This vessel holds 20 L of farm chemicals under a drone's centre box, at up to 0.05 bar in 2 g; 300 a year are made. From the middle of its seat, with y to the rear, it rests on padded cross tubes at y = ±133 mm, and leg sockets 28 mm across stand at (±140, ±133), with flanges that close the space 143.5 mm up; below the seat, trays leave y = ±114 and side stays x = ±153 mm. The filler takes a cap with an 84 × 6 thread at y = 262, behind the box, where folded arms leave 188 mm between them, and the outlet and drain fittings are welded into 25 mm holes in the floor at (±44, −16); it must fill without trapping air and drain fully.

HDPE resists the chemicals and takes welded fittings. At 300 a year I choose rotational moulding, whose mould is cheap, with a 3 mm wall. Such mouldings stray by about 1%, so four corner notches leave 3.5 mm round the leg sockets.

The upper part is 330 × 360 mm and 143.5 mm deep. A box 152 mm wide runs back from it between the folded arms and carries the neck. Together they hold about 16.9 L. A sump between the trays goes 100 mm lower and adds 4.2 L, so 20 L leave room for foam.

The roof is level from end to end, so air runs to the neck, which stands about 20 mm higher. Four beads, 3 mm deep, stiffen the roof and leave its middle free for the air. Every side of the sump slopes to the small floor with the two 25 mm holes. The floor round the sump measures about 0.05 m²; level, it would keep 50 mL of chemicals for each millimetre left on it, and the tank would not drain fully. So I dish it to a radius of 6 m: it falls to the sump from all round, by 1° at the sump's edge and 3° at the filler's far end, which costs about 0.1 L. Over the pads on the cross tubes it stays within about 0.5 mm of the seat. A flat fall of 2° would touch the hangers on those tubes; the dish clears them by 0.1 mm, and I ask their designer to take 0.5 mm off their tops. The two hoses and the cable taped under the floor must rise with it by 1 to 3 mm, which I ask of the harness's designer. The neck is 80 mm across, with two turns of thread moulded on and a 68 mm mouth cut afterwards.

CAD program (CadQuery, mm):

```python
"""Tank."""

import cadquery as cq

DECK_Z, PLATE_T, BOX_H = 717, 3, 42.5
CEILING_Z = DECK_Z - PLATE_T
FLOOR_Z = CEILING_Z - BOX_H
BELLY_Z = FLOOR_Z - PLATE_T
LEG_AT = (140, 133)
LEG_FLANGE_T = 5
LEG_BARREL_D = 28
LEG_TOP = BELLY_Z - LEG_FLANGE_T
CRADLE_Z = 508
TEE_H = 24
TANK_Z = CRADLE_Z + TEE_H / 2
TANK_H, TANK_W, TANK_FRONT, TANK_REAR, TANK_WALL = LEG_TOP - TANK_Z, 330, -180, 180, 3
TANK_BEAD_X, TANK_BEAD_Y = 40, 60
SEAM_Z, SEAM_W, SEAM_H = 77, 1.2, 0.3
TANK_PLAY = 3.5  # a side, at the leg sockets: the moulding strays by 1% and bulges when full
TANK_NOTCH = [v - LEG_BARREL_D / 2 - TANK_PLAY for v in LEG_AT]
SUMP_KNEE_H, SUMP_H = 76, 100
SUMP_TOP, SUMP_KNEE, SUMP_FLOOR = (152, -107, 107), (120, -62, 97), (70, -42, 10)  # half width, front, rear
DISH_R, DISH_DIP = 6000, 1.7  # the floor round the sump falls to it from all sides, and clears the hangers on the cross tubes
FILLER_W, FILLER_END = 152, 324
NECK_Y, NECK_D, NECK_TOP, NECK_MOUTH = 262, 80, 164, 68
NECK_PITCH = 6
NECK_TURNS = 2
NECK_THREAD_H = 2
NECK_THREAD_Z = 148
NECK_START = 45
OUTLET = (44, -16)
DRAIN = (-44, -16)
BOSS_D = 25


def rod(at, way, d, length):
    return cq.Solid.makeCylinder(d / 2, length, cq.Vector(at), cq.Vector(way))


CORNERS = [(1, 1), (-1, 1), (-1, -1), (1, -1)]


def sump_section(sides, z, inset):
    half, front, rear = sides
    section = cq.Sketch().rect(2 * (half - inset), rear - front - 2 * inset).vertices().fillet(20 - inset).reset()
    return section.moved(cq.Location(cq.Vector(0, (front + rear) / 2, z)))


def tank_plan(inset):
    """The tank from above, notched for the four legs."""
    notch_x, notch_y = TANK_NOTCH
    in_notch = cq.selectors.BoxSelector((-notch_x - 1, -notch_y - 1, -1), (notch_x + 1, notch_y + 1, 1))
    at_filler = cq.selectors.BoxSelector((-FILLER_W / 2 - 1, 0, -1), (FILLER_W / 2 + 1, TANK_REAR + 1, 1))
    return (
        cq.Sketch()
        .rect(TANK_W - 2 * inset, 2 * (notch_y - inset))
        .push([(0, (TANK_FRONT + TANK_REAR) / 2)])
        .rect(2 * (notch_x - inset), TANK_REAR - TANK_FRONT - 2 * inset)
        .reset()
        .clean()
        .vertices(-in_notch)
        .fillet(10 - inset)
        .reset()
        .vertices(in_notch)
        .fillet(10 + inset)
        .reset()
        .push([(0, FILLER_END - 110)])
        .rect(FILLER_W - 2 * inset, 220 - 2 * inset)
        .reset()
        .clean()
        .vertices(">Y")
        .fillet(55 - inset)
        .reset()
        .vertices(at_filler)
        .fillet(6 + inset)
        .reset()
    )


def thread_turn():
    """One turn of the filler neck's thread."""
    root, crest = NECK_D / 2 - 0.4, NECK_D / 2 + NECK_THREAD_H
    helix = cq.Wire.makeHelix(NECK_PITCH, NECK_PITCH, NECK_D / 2)
    return (
        cq.Workplane("XZ")
        .polyline([(root, -2.1), (crest, -0.7), (crest, 0.7), (root, 2.1)])
        .close()
        .sweep(cq.Workplane(obj=helix), isFrenet=True)
    )


def tank_body(inset=0):
    """The tank's outside, or with inset the room inside it. One level roof lets all air out by the neck."""
    # every facet falls to the outlet and the drain
    sump = (
        cq.Workplane("XY")
        .placeSketch(
            sump_section(SUMP_TOP, inset + 1.5, 0.7 * inset),
            sump_section(SUMP_KNEE, 0.7 * inset - SUMP_KNEE_H, 0.8 * inset),
            sump_section(SUMP_FLOOR, inset - SUMP_H, 0.3 * inset),
        )
        .loft(ruled=True)
        .edges()
        .filter(lambda e: abs(e.startPoint().z - e.endPoint().z) < 1e-3 and -SUMP_H - 1 < e.Center().z < -1)
        .fillet(10 - inset)
    )

    dish = cq.Workplane(
        cq.Plane(origin=(0, 0, DISH_R - DISH_DIP), xDir=(0, 0, 1), normal=(1, 0, 0))
    ).sphere(DISH_R - inset)
    body = (
        cq.Workplane("XY", origin=(0, 0, -10))
        .placeSketch(tank_plan(inset))
        .extrude(TANK_H - inset + 10)
        .intersect(dish)
        .faces(">Z")
        .edges()
        .fillet(6 - inset)
        .faces("%SPHERE")
        .edges()
        .fillet(6 - inset)
        .union(sump)
    )
    sump_rim = body.faces("%SPHERE").val().innerWires()[0].Edges()
    body = (
        body.newObject(sump_rim)
        .fillet(2 + inset)
        .union(rod((0, NECK_Y, NECK_TOP - inset), (0, 0, -1), NECK_D - 2 * inset, 40))
        .edges(cq.selectors.NearestToPointSelector((0, NECK_Y, TANK_H - inset)))
        .fillet(1.5 + inset)
    )

    for sx, sy in CORNERS:  # four beads stiffen the roof, and leave a way for the air along its middle
        start = (sx * TANK_BEAD_X, sy * TANK_BEAD_Y, TANK_H + 37)
        bead_end = cq.Plane(origin=start, xDir=(0, 0, 1), normal=(-sx, 0, 0))
        body = body.cut(rod(start, (sx, 0, 0), 2 * (40 + inset), TANK_W))
        body = body.cut(cq.Workplane(obj=cq.Solid.makeCone(40 + inset, 35 + inset, 15).moved(bead_end.location)))

    if not inset:
        seam = cq.Workplane("XY", origin=(0, 0, SEAM_Z - SEAM_W / 2)).placeSketch(tank_plan(-SEAM_H)).extrude(SEAM_W)
        body = body.union(seam)
        ridge = thread_turn().rotate((0, 0, 0), (0, 0, 1), NECK_START)
        for turn in range(NECK_TURNS):
            body = body.union(ridge.translate((0, NECK_Y, NECK_THREAD_Z + turn * NECK_PITCH)))
    return body


outside, room = tank_body(), tank_body(TANK_WALL)
tank = outside.cut(room).cut(rod((0, NECK_Y, NECK_TOP), (0, 0, -1), NECK_MOUTH, 2 * TANK_WALL))
for x, y in (OUTLET, DRAIN):
    tank = tank.cut(rod((x, y, -SUMP_H), (0, 0, 1), BOSS_D, 2 * TANK_WALL))

result = tank
```
